This shaft tilts a 3 kg optical sensor that hangs beside an instrument's head. 30 a year. Datum: the drive end, distances toward the sensor in mm; angles from the key, anticlockwise as seen from the sensor.

- Drive hub, 0 to 16: bore 28, key 8 × 7 × 16 (DIN 6885), clamped.
- Locknut M30 × 1.5, 18 to 25; it clamps the inner rings.
- Ball bearings 30 × 55 × 13, 25 to 38 and 52 to 65, with a sleeve between.
- Seal lip for a 35 shaft, within 68 to 76.
- Sensor arm, 32 wide, face at 88: pilot hole 10; four M4 screws on radius 10.5 at 40°, 130°, 220° and 310°, entering 8.5; a 5 mm dowel on the same radius at 265°, entering 6.
- Sensor's centre at 150; wind adds 15 N.
- A jammed sensor puts 35 N m on the shaft.
- The sensor end stands in rain.

The sensor end is wet and a seal runs on it, so the shaft is 303 stainless steel, turned from both ends. The diameters step up from the drive: 28 for the hub, 30 for nut and bearings, 35 for the seal. That lets bearings, sleeve, nut and hub slide on from one end, and the step to 35 is the shoulder against which the nut clamps the stack. A 6006 bearing needs that shoulder's flat face to be at least 34.6 mm across. A 0.8 mm chamfer would cut it down to 33.4, so the chamfer is 0.2 mm at most, which leaves 34.6.

Bearing journals are ground to 30.01 mm for a light press fit. Reliefs between them let the rings slide on and the grinding wheel run out. The seal's track is ground too. The seal slides on over the sensor end, lip first. A 0.5 mm chamfer at 45° on the track's edge there, at 83, would reach down only to 34 mm and could cut or fold the lip. So that edge has a smooth 20° lead-in from 35 down to 32 mm; it takes 4.1 mm of length and stays 2.9 mm clear of the seal.

A jam at 35 N m pushes on the keyway's flank, 11.7 mm from the axis, with 35/0.0117 = 3,000 N. Over 12 mm of straight flank, 3.4 mm deep, that is 73 MPa, well within the steel's strength. There is no bore, since nothing has to pass through.

At the sensor end a 9.95 mm pilot, 3 mm high, centres the arm, four M4 threads hold it, and the dowel hole fixes its angle.

CAD program (FreeCAD, mm):

```python
"""Elevation shaft. The drive end, the brief's datum, is at z = 16; z points to the sensor, and the key is on +x."""

import math
import FreeCAD as App
import Part
from FreeCAD import Vector

EL_LOW, EL_HIGH = -60, 160
EL_HOME = (EL_LOW + EL_HIGH) / 2
PITCH = {2: 0.4, 2.5: 0.45, 3: 0.5, 4: 0.7, 5: 0.8}
PLAY, GRIP = 0.05, 0.01  # off the diameter of a spigot; on that of a bearing's journal, k5
EL_BEARING, EL_SPAN, EL_SEAT = (30, 55, 13), 27, 41  # 6006-2RS
EL_SEAL = (35, 55, 8)
SEAL_LEAD = (32, 4.1)  # small end and length of the smooth 20 degree cone over which the seal's lip slides on
EL_NUT = (30, 45, 7)
EL_TOP = EL_SEAT + EL_SPAN + EL_BEARING[2]
STUB_D = 28
STUB_Z = 27
KEY_W, KEY_H, KEY_L, KEY_SEAT, KEY_TURN = 8, 7, 16, 4, 90  # DIN 6885 for a 28 shaft; KEY_TURN is part of the angle from key to arm
KEYWAY_W = KEY_W - 0.03  # P9: the key is driven in
ARM_Y, ARM_BOLT_R, ARM_PILOT, DOWEL_D, DOWEL_L, DOWEL_ANGLE = 104, 10.5, (10, 3), 5, 12, 45
EL_DRIVE_Y = -11
CLAMP_GAP = 32


def polar(r, angle):
    return r * math.cos(math.radians(angle)), r * math.sin(math.radians(angle))


def circle_of(r, count, start=0):
    return [polar(r, start + 360 * k / count) for k in range(count)]


def at(points, z):
    """Places on a level."""
    return [Vector(x, y, z) for x, y in points]


def chamfered(points):
    """The corners (r, z) of a turned section; a third number is a chamfer there."""
    out = []
    for before, p, after in zip([points[-1], *points], points, [*points[1:], points[0]]):
        ends = (before, after) if len(p) > 2 else ()
        out += [tuple(p[i] + (q[i] - p[i]) * p[2] / math.dist(p[:2], q[:2]) for i in (0, 1)) for q in ends] or [p]
    return out


def section(points):
    corners = [Vector(r, 0, z) for r, z in chamfered(points)]
    return Part.Face(Part.makePolygon(corners + corners[:1]))


def drill(shape, places, d, depth):
    for place in places:
        shape = shape.cut(Part.makeCylinder(d / 2, depth, place, Vector(0, 0, -1)))
    return shape


def tap(shape, places, m, depth):
    """A blind thread, drilled two pitches deeper."""
    shape = drill(shape, places, m, depth)
    return drill(shape, places, m - PITCH[m], depth + 2 * PITCH[m])


def shaft_steps(end, seat, bearing, nut, top, seal):
    """From the keyed end: the stub, the nut's thread and its relief, two ground journals with a relief after each, the seal's ground track."""
    r, stub, thread, wide = bearing[0] / 2, STUB_D / 2 - 0.01, seat - nut[2] - 1, bearing[2]
    journal, relief = r + GRIP / 2, r - 0.3
    return [(stub, end, 0.8), (stub, thread), (r, thread + 1), (r, seat - 2), (r - 1.15, seat - 2), (r - 1.15, seat + 1), (journal, seat + 1),
            (journal, seat + wide), (relief, seat + wide), (relief, top - wide), (journal, top - wide), (journal, top - 1.5), (relief, top - 1.5),
            (relief, top), (seal[0] / 2, top, 0.2)]  # at most 0.2: the bearing needs a flat shoulder 34.6 across


EL_SHAFT_SECTION = [(0, EL_DRIVE_Y + STUB_Z), *shaft_steps(EL_DRIVE_Y + STUB_Z, EL_SEAT, EL_BEARING, EL_NUT, EL_TOP, EL_SEAL),
                    (EL_SEAL[0] / 2, ARM_Y - 5 - SEAL_LEAD[1]), (SEAL_LEAD[0] / 2, ARM_Y - 5),
                    (CLAMP_GAP / 2 - 0.5, ARM_Y - 5), (CLAMP_GAP / 2 - 0.5, ARM_Y, 0.3),
                    ((ARM_PILOT[0] - PLAY) / 2, ARM_Y), ((ARM_PILOT[0] - PLAY) / 2, ARM_Y + ARM_PILOT[1], 0.5), (0, ARM_Y + ARM_PILOT[1])]
ARM_TURN = EL_HOME + KEY_TURN  # from the key to the cradle's arm

shaft = section(EL_SHAFT_SECTION).revolve(Vector(0, 0, 0), Vector(0, 0, 1), 360)

# DIN 6885 keyway, open at the end
x, w, end = STUB_D / 2 - KEY_SEAT, KEYWAY_W / 2, EL_DRIVE_Y + STUB_Z
a, b = Vector(x, -w, end - 1), Vector(x, w, end - 1)
c, d = Vector(x, w, end + KEY_L - w), Vector(x, -w, end + KEY_L - w)
keyway = Part.Wire([
    Part.LineSegment(a, b).toShape(),
    Part.LineSegment(b, c).toShape(),
    Part.Arc(c, Vector(x, 0, end + KEY_L), d).toShape(),
    Part.LineSegment(d, a).toShape(),
])
shaft = shaft.cut(Part.Face(keyway).extrude(Vector(KEY_H, 0, 0)))

shaft = tap(shaft, at(circle_of(ARM_BOLT_R, 4, -ARM_TURN), ARM_Y), 4, 10)
shaft = drill(shaft, at([polar(ARM_BOLT_R, DOWEL_ANGLE - ARM_TURN)], ARM_Y), DOWEL_D, DOWEL_L / 2)

result = shaft
Part.show(result)
```
